- End contact of a toy's battery box: carries the spring that presses on an AAA cell's minus end, and leads up to 1 A to a soldered wire.
- Spring: conical, 0.4 mm wire, pressed with 4 N. Measured from its axis and its seat, the base coil's outer edge is at 3.7 mm with its top at 0.55 mm on the box's open side, and at 3.45 and 0.88 mm on the floor side.
- The spring must stay put when a child drags cells out.
- Box: the part slides down a slot 0.45 mm wide, with 10.7 mm free along the row of cells. The spring's axis is 5.2 mm above the floor.
- Wire side: the floor is 1.5 mm thick, with a slit of 2.7 × 1.0 mm under the axis.
- Quantity: 200,000 a year.

Soldering each spring would add a hot step and could soften its wire, so the plate grips it mechanically.

The plate is 0.4 mm mild steel, 10 × 10.4 mm, to suit the slot. The die cuts a slot round two lugs inside it and stands them up. Their tips are then curled 0.25 mm over the base coil. One lug is taller and nearer the axis, because the coil has risen and narrowed half a turn later. Both are 1.5 mm wide and lie on the line from floor to opening, so they take no width along the row of cells.

A tag 2.4 mm wide goes through the floor and is bent over below. It locks the plate down and takes the wire. Nickel plating keeps the contact clean and easy to solder.

The model, in OpenSCAD:

```openscad
/*
Minus terminal.

The origin is on the spring's axis, at the plate's back: the spring's seat is at z = 0.4.
The box's floor is at y = -5.2, and its open side lies toward +Y.
*/

$fn = 96;

THIN = 1.5;
PLAY = 0.1;
PLATE_T = 0.4;
PLATE_L = 10;
PLATE_W = 10.4;
PLATE_R = 1;
TAG_W = 2.4;
TAG_L = 3;
WIRE_D = 0.4;
COIL_R = 3.5;
COIL_STEP = 0.25;
COIL_PITCHES = [0.6, 0.7, 2.3, 2.3, 2.3, 2.3, 2.3, 0.8, 0.7];  // a pitch each half turn
CRIMP_W = 1.5;
CRIMP_LAP = 0.25;
CRIMPS = [  // side, reach, high
    [1, COIL_R + WIRE_D / 2, WIRE_D + COIL_PITCHES[0] / 4],
    [-1, COIL_R - COIL_STEP + WIRE_D / 2, WIRE_D + COIL_PITCHES[0] / 2 + COIL_PITCHES[1] / 4]
];
BEND_IN = PLATE_T / 2;
BEND_OUT = PLATE_T * 1.5;
EPS = 0.01;

// A crimp lug laid flat, from its root to its tip: two quarter bends, the rise between them and the lap.
function lug_length(high) = PI * PLATE_T + high - PLATE_T + CRIMP_LAP - PLATE_T / 2;

// Points of a quarter bend about c, from angle a to angle b
function bend(c, r, a, b) =
    let (n = $fn / 4)
    [for (i = [0:n]) c + r * [cos(a + (b - a) * i / n), sin(a + (b - a) * i / n)]];

drop = PLATE_W / 2 + THIN + PLATE_T;

// Extrudes a profile drawn in Y and Z, centred on x = 0
module strip(width) {
    rotate([90, 0, 90])
        linear_extrude(width, center = true)
            children();
}

module blank() {
    linear_extrude(PLATE_T)
        offset(r = PLATE_R)
            square([PLATE_L - 2 * PLATE_R, PLATE_W - 2 * PLATE_R], center = true);
}

module tag() {
    c = [-drop + PLATE_T, -BEND_IN];
    strip(TAG_W)
        polygon(concat(
            [[-PLATE_W / 2 + EPS, 0]],
            bend(c, BEND_IN, 90, 180),
            [
                [-drop + PLATE_T / 2, PLATE_T / 2 - TAG_L],
                [-drop - PLATE_T / 2, PLATE_T / 2 - TAG_L]
            ],
            bend(c, BEND_OUT, 180, 90),
            [[-PLATE_W / 2 + EPS, PLATE_T]]
        ));
}

module slot(reach, high) {
    root = reach + 2 * PLATE_T;
    slot_l = lug_length(high) + 1.5 * PLATE_T;
    translate([-CRIMP_W / 2 - PLATE_T, root - slot_l, -PLATE_T])
        cube([CRIMP_W + 2 * PLATE_T, slot_l, 3 * PLATE_T]);
}

module lug(reach, high) {
    root = reach + 2 * PLATE_T;
    foot = [reach + BEND_OUT, BEND_OUT];
    curl = [reach - BEND_IN, high + PLATE_T - BEND_IN];
    strip(CRIMP_W)
        polygon(concat(
            [[root + PLAY, 0]],
            bend(foot, BEND_OUT, 270, 180),
            bend(curl, BEND_IN, 0, 90),
            [
                [reach - CRIMP_LAP, high + PLATE_T],
                [reach - CRIMP_LAP, high + 2 * PLATE_T]
            ],
            bend(curl, BEND_OUT, 90, 0),
            bend(foot, BEND_IN, 180, 270),
            [[root + PLAY, PLATE_T]]
        ));
}

// The die cuts a slot round each lug and stands it up; its tip is then curled over the base coil
difference() {
    union() {
        blank();
        tag();
    }
    for (crimp = CRIMPS)
        rotate(90 * (crimp[0] - 1))
            slot(crimp[1], crimp[2]);
}
for (crimp = CRIMPS)
    rotate(90 * (crimp[0] - 1))
        lug(crimp[1], crimp[2]);
```
